Rain and dust (IP54) must stay out of the joint between the rover's hull and the removable plate at each end, and this seal lies between the hull's end frame and that plate; 40 are needed a year. From the middle of the bottom edge, the frame is 760 mm wide and 255 high with corner radii of 7, and its window is 694 x 189, starts 33 up, and has radii of 20 below and 80 above. Sixteen M6 screws stand at ±360 across at heights of 64, 144 and 224, at ±332 at 215, and at ±80 and ±240 at 20 and 235, each in a metal spacer 12 mm across and 2 long that sets the gap.

The spacers carry the screws' force, so the seal only has to fill a 2 mm gap softly along a thin plate. Closed-cell foam 3 mm thick does that if it is soft, with no more than about 35 kPa when squeezed by a third, as it is at the screws. It still bows the plate between them. On a band 33 mm wide it pushes with 1.16 N/mm, and between the bottom screws, 160 mm apart, a strip of the 2 mm aluminium plate as wide as the band would give 1.16 x 160⁴ / (384 x 70,000 x 22) = 1.3 mm under a steady load. The push falls as the gap opens, so the two settle at about 0.6 mm. The foam stays in touch there, with about 0.4 mm of squeeze left for waviness; firmer foam would leave less.

The outline and window follow the frame, which uses its whole face for sealing. The screw holes are 12 mm, the size of the spacers, so these stand in the foam and it cannot creep under them. At the side screws, 7 mm of foam remains between hole and window, and 14 mm towards the outside. Laser cutting makes the ring in one piece, without corner joints that could leak, and needs no die for 40 a year.

The model, in CadQuery:

```python
"""End gasket."""

import cadquery as cq

SIDES = (-1, 1)
HULL_WIDTH = 760
GROUND_CLEARANCE, HULL_TOP = 140, 395
HULL_HEIGHT = HULL_TOP - GROUND_CLEARANCE
SHEET, THIN_SHEET = 3, 2
BEND_RADIUS = {SHEET: 4, THIN_SHEET: 2}
FRAME_BAND = 33
FRAME_GUSSET = 80
SPACER = (12, 6.4, 2)  # in each screw hole of the foam gaskets, so that the screws clamp metal
END_GASKET = 3
END_INSET = 20
END_SCREWS = [(side * (HULL_WIDTH / 2 - inset), z) for side in SIDES for inset, z in ((END_INSET, 64), (END_INSET, 144), (END_INSET, 224), (48, 215))]
EDGE_SCREWS = [(y, z) for z in (END_INSET, HULL_HEIGHT - END_INSET) for y in (-240, -80, 80, 240)]  # along the bottom and top edges
PLATE_SCREWS = END_SCREWS + EDGE_SCREWS


def pierce(points, d, depth=30):
    """Round holes through the piece that is being built, to both sides of the plane."""
    return cq.Workplane("XY").pushPoints(points).circle(d / 2).extrude(depth, both=True)


def hull_section(thickness):
    return (
        cq.Workplane("XY", origin=(0, HULL_HEIGHT / 2, 0))
        .rect(HULL_WIDTH, HULL_HEIGHT)
        .extrude(thickness)
        .edges("|Z")
        .fillet(BEND_RADIUS[SHEET] + SHEET)
    )


def hull_window(thickness):
    return (
        cq.Workplane("XY", origin=(0, HULL_HEIGHT / 2, 0))
        .rect(HULL_WIDTH - 2 * FRAME_BAND, HULL_HEIGHT - 2 * FRAME_BAND)
        .extrude(thickness)
        .edges("|Z and >Y")
        .fillet(FRAME_GUSSET)
        .edges("|Z and <Y")
        .fillet(20)
    )


gasket = (
    hull_section(END_GASKET)
    .cut(hull_window(END_GASKET))
    .cut(pierce(PLATE_SCREWS, SPACER[0]))
)

result = gasket
```
